High on the right front shoulder of a delivery vehicle, a housing holds a forward camera and an amber side marker. It sits on the painted plastic body, which leans back 40° at the cable hole, recedes 1.42 mm square to that lean for every millimetre outward and curves back toward the roof with a radius of about 609 mm. Take the centre of the body's 20 mm cable hole as datum. The camera looks straight ahead on a line through it, and has a 13.9 mm barrel, 24 mm long, with a 16 mm rim. The body stands 53 mm ahead of the datum a little farther inboard and mustn't block the view. The marker is 40 mm across, stands 13 mm high on its seat, faces sideways and has a 7.9 mm spigot. Nothing may reach more than 59 mm outboard. No wire may show; rain and sun. 200 a year.

The back must follow a surface that slopes and curves at once. For 200 a year I print it in PA12 rather than pay for a mould. The back is cut to the body's own shape, with 0.12 mm left for the adhesive.

The front face stands 57 mm ahead of the cable hole, so the lens just clears the body beside it. A 14 mm bore takes the camera's barrel and runs on straight back to the cable hole. The marker sits on a flat outer face 11 mm outboard of that bore's axis, and its 8 mm hole opens into the bore just behind the camera. Both leads so leave through one hole, unseen. Printed holes can come out about 0.3 mm small, and barrel and spigot have only 0.1 mm of play, so straight from the printer they could be 0.2 mm too tight. I therefore have both holes reamed after printing: the bore to 14 mm, 25 mm deep for the 24 mm barrel, and the marker's hole to 8 mm, right through into the bore.

The housing is 54 mm high, which leaves 7 mm above and below the marker. The flat face leaves 4 mm of wall beside the camera. The front edges are rounded by 2 mm. With the marker on, it stays well inside the 59 mm.

The part in build123d (millimetres):

```python
"""Right pod, in the vehicle's axes: x runs to its left, y to the rear and z up. The cable hole's centre is at (-421, -114.7, 1053)."""

import functools
import math
from build123d import *

BOND = 0.12
FRONT_Y, KNEE_Z, ROOF_Z, RAKE = -300, 998, 1320, 55
KNEE_R, BROW_R = 650, 400
TAIL_Y, TAIL_R = 1520, 180
LAND_X = 392  # a flat land runs round the body's side, and the shoulder starts at its outer edge
SHOULDER, SIDE_X = 1.42, 480  # the shoulder falls 1.42 for each 1 outward
LAND_DRAFT, LAND_DROP, CREASE_R = 1.2, 0.1, 10
POD_X, POD_Y, POD_Z, POD_H = (399, 432), -172, 1053, 54
CUT = Mode.SUBTRACT


def tan(degrees):
    return math.tan(math.radians(degrees))


def front(y):
    """The plane at y whose sketches are drawn in x and z; depths run toward the front."""
    return Plane.XZ.offset(-y)


def side(x):
    """The plane at x whose sketches are drawn in y and z."""
    return Plane.YZ.offset(x)


def outline(plane, corners):
    """A sketch through corners (u, v) or (u, v, radius)."""
    ends = []
    for before, corner, after in zip(corners[-1:] + corners[:-1], corners, corners[1:] + corners[:1]):
        p, radius = Vector(*corner[:2]), corner[2] if len(corner) > 2 else 0
        a, b = (Vector(*before[:2]) - p).normalized(), (Vector(*after[:2]) - p).normalized()
        half = math.radians(a.get_angle(b)) / 2
        run = radius / math.tan(half)
        ends.append((p + a * run, p + (a + b).normalized() * (radius / math.sin(half) - radius) if radius else None, p + b * run))
    with BuildSketch(plane) as sketch:
        with BuildLine():
            for (start, middle, end), following in zip(ends, ends[1:] + ends[:1]):
                if middle is not None:
                    ThreePointArc(start, middle, end)
                if (following[0] - end).length > 1e-6:
                    Line(end, following[0])
        make_face()
    return sketch.sketch


def pad(plane, corners, depth, mode=Mode.ADD):
    extrude(outline(plane, corners), amount=depth, dir=plane.z_dir, mode=mode)


def rounds(plane, centres, diameter, depth, mode=Mode.ADD):
    with BuildSketch(plane) as sketch:
        with Locations(*centres):
            Circle(diameter / 2)
    extrude(sketch.sketch, amount=depth, dir=plane.z_dir, mode=mode)


def holes(plane, centres, diameter, depth):
    rounds(plane, centres, diameter, depth, CUT)


def profile(depth, shift=0, tail=TAIL_Y, radii=None):
    """The side profile's corners in y and z."""
    knee_r, brow_r, tail_r = radii or (KNEE_R - depth, BROW_R - depth, TAIL_R - depth)
    y, top = FRONT_Y + depth + shift, ROOF_Z - depth
    knee = KNEE_Z - depth * tan(RAKE / 2)
    return [(y, 100), (y, knee, knee_r), (y + (top - knee) * tan(RAKE), top, brow_r), (tail - depth, top, tail_r), (tail - depth, 100)]


@functools.cache
def shoulder_form(depth):
    """The bonding land and the broad chamfer that run round the side."""
    land_x = LAND_X - depth * math.tan(math.atan(SHOULDER) / 2)
    low = depth + LAND_DROP
    rows = [(land_x - 32, low - 32 * tan(LAND_DRAFT)), (land_x, low), (SIDE_X + 12, low + (SIDE_X + 12 - land_x) * SHOULDER)]
    with BuildPart() as form:
        loft([outline(side(x), profile(d)) for x, d in rows], ruled=True)
        fillet([e for e in form.edges().filter_by_position(Axis.X, land_x - 0.1, land_x + 0.1) if e.center().Z > 200], CREASE_R - depth)
    return form.part


POD_EYE_X = POD_X[1] - 11
MARKER_AT = (POD_Y + 31, POD_Z)


@functools.cache
def make_left_pod():
    x0, x1 = POD_X
    with BuildPart() as pod:
        pad(front(POD_Y + 110), [(x0 + 8, POD_Z - POD_H / 2, 16), (x1, POD_Z - POD_H / 2, 3), (x1, POD_Z + POD_H / 2, 3), (x0 - 2, POD_Z + POD_H / 2, 12), (x0 - 1, POD_Z - 6, 30)], 110)
        fillet(pod.faces().sort_by(Axis.Y)[0].edges(), 2)
        add(shoulder_form(-BOND), mode=CUT)
        holes(front(POD_Y), [(POD_EYE_X, POD_Z)], 14, -90)  # camera; reamed 25 deep after printing
        holes(side(x1), [MARKER_AT], 8, -11)  # marker's spigot and lead; reamed after printing
    return pod.part


with BuildPart() as pod:
    mirror(make_left_pod(), Plane.YZ)

result = pod.part
```
